People need somewhere to put a hand when they steady or steer the tall cabinet of our disinfecting robot. The place is a black acrylic panel, 3 mm thick, with an opening 112 mm wide and 58 mm high, its ends fully round. I need the pocket behind it. Take the panel's back face as zero. A plastic tank stands about 31 mm behind it. The panel is 146 mm wide and is taped from inside onto a steel wall, along its upright edges. The opening's cut edge is sharp and must not touch the hand. Expect 100 N in any direction, damp air and frequent wiping. 200 a year.

At 200 a year a pocket this size doesn't earn a mould, so it is printed from black PA12 powder, which is tough and needs no paint.

Depth comes first. The pocket ends 29.5 mm behind the panel, just short of the tank. With a 2.5 mm floor, fingers have 31 mm from the rim to the bottom. The inside is 106 × 52 mm, and a 10 mm radius round the floor leaves no corner for dirt.

The body passes through the opening with 0.3 mm all round and stands 1 mm proud of the panel's face, so the hand meets nylon and not the acrylic's edge.

A flange 2 mm thick and 5 mm wide lies behind the panel and is glued to it. At 122 mm wide it lies well within the panel. An outward pull presses the flange against the panel and doesn't peel the glue; a sideways push is carried by the glue in shear, and the opening's edge, 0.3 mm away, catches the body if the glue gives. An inward push hangs on the glue alone, but over some 1,500 mm² either push of 100 N is less than 0.1 MPa.

The model, in build123d:

```python
"""Grip. A pocket for the hand; its flange is glued behind the panel at z = 0, and its rim shows."""

from build123d import *

PANEL_T = 3
GRIP = (112, 58)
GRIP_DEEP = 29.5

with BuildPart() as grip:
    for grow, start, end, mode in ((5, -2, 0, Mode.ADD), (-0.3, -GRIP_DEEP, PANEL_T + 1, Mode.ADD), (-3, 2.5 - GRIP_DEEP, PANEL_T + 1, Mode.SUBTRACT)):
        with BuildSketch(Plane.XY.offset(start)):
            SlotOverall(GRIP[0] + 2 * grow, GRIP[1] + 2 * grow)
        extrude(amount=end - start, mode=mode)
    fillet(grip.faces().filter_by(Plane.XY).sort_by(Axis.Z)[1].edges(), 10)

result = grip.part
```
